The neck of a robot's welding torch carries current, gas and wire from its holder to the contact tip, and sets the angle of the wire.

Datum: the neck's rear end, on the holder's axis.
- Holder: 12 mm bore, 20 mm deep, with clamping jaws. An O-ring of 7.5 mm bore and 1.5 mm cord seals on the rear end face. A 4 mm pin in the holder's top, 3 mm from the rear end and reaching to 5.2 mm from the axis, must fix the angle.
- Front end: 99 mm ahead and 21 mm below, pointing 22° down. A tip holder with a 12.1 mm socket, 6 mm deep, is brazed on.
- Inside: a 4 mm wire liner, with gas flowing round it at 20 L/min.
- Current: 350 A at 60% duty, near the arc's heat.
- A collision may bend it; a replacement must put the wire in the same place.
- 500 a year.

Current and heat call for copper, and a single bent tube avoids joints along the way. The tube is 12 mm outside and 7 mm inside. Its 75 mm² carry the 271 A that 350 A at 60% duty amounts to, at 3.6 A/mm². Round the liner 26 mm² stay open for gas, which moves at 13 m/s.

The bend is 22° on an 80 mm radius. That stretches the outer side by only 7.5% and leads the wire round gently. Straight ends of 32 mm and 40 mm remain. The rear one gives the holder its 20 mm and keeps the jaws clear of the bend.

A keyway 4.03 mm wide and 0.9 mm deep is milled into the rear end after bending, in the plane of the bend. It slides over the holder's pin, so that a new neck points the same way as the old one. The pin, a dowel ground to m6, measures 4.004 to 4.012 mm and would jam in a keyway of 4.00 mm, so the keyway is milled 4.02 to 4.04 mm wide. The play, 0.036 mm at most, lets the neck turn by 0.4°. That shifts the wire by 0.3 mm at the contact tip's mouth, 46 mm below the holder's axis.

The model, in CadQuery:

```python
"""Swan neck. Its rear end, the datum, lies at y = -260 on the y axis; ahead is -y, and up is +z."""

import math
import cadquery as cq

NECK_D, NECK_WALL, NECK_START, NECK_STRAIGHT, NECK_R, NECK_BEND, NECK_END = 12, 2.5, -260, 32, 80, 22, 40
KEY_PIN = (4, 10)
KEY_PLAY = 0.03  # the pin is ground to m6, 4.004 to 4.012; the keyway is milled 4.02 to 4.04 wide
KEY_Y = NECK_START - 3
KEY_FLOOR = 5.1


def swan_tube(d, bore):
    """A tube along the neck's middle line."""
    bend = math.radians(NECK_BEND)
    path = (
        cq.Workplane("YZ")
        .moveTo(NECK_START, 0)
        .lineTo(NECK_START - NECK_STRAIGHT, 0)
        .tangentArcPoint((-NECK_R * math.sin(bend), -NECK_R * (1 - math.cos(bend))))
        .polarLine(NECK_END, 180 + NECK_BEND)
    )
    return cq.Workplane("XZ", origin=(0, NECK_START, 0)).circle(d / 2).circle(bore / 2).sweep(path)


# it slides over the holder's key pin
key_width = KEY_PIN[0] + KEY_PLAY
key_rear, key_front = NECK_START + 4, KEY_Y - 0.5
neck_key = (
    cq.Workplane("XY", origin=(0, (key_rear + key_front) / 2, KEY_FLOOR))
    .slot2D(key_rear - key_front + key_width, key_width, 90)
    .extrude(NECK_D / 2)
)

tube = swan_tube(NECK_D, NECK_D - 2 * NECK_WALL)
neck = tube.cut(neck_key)

result = neck
```
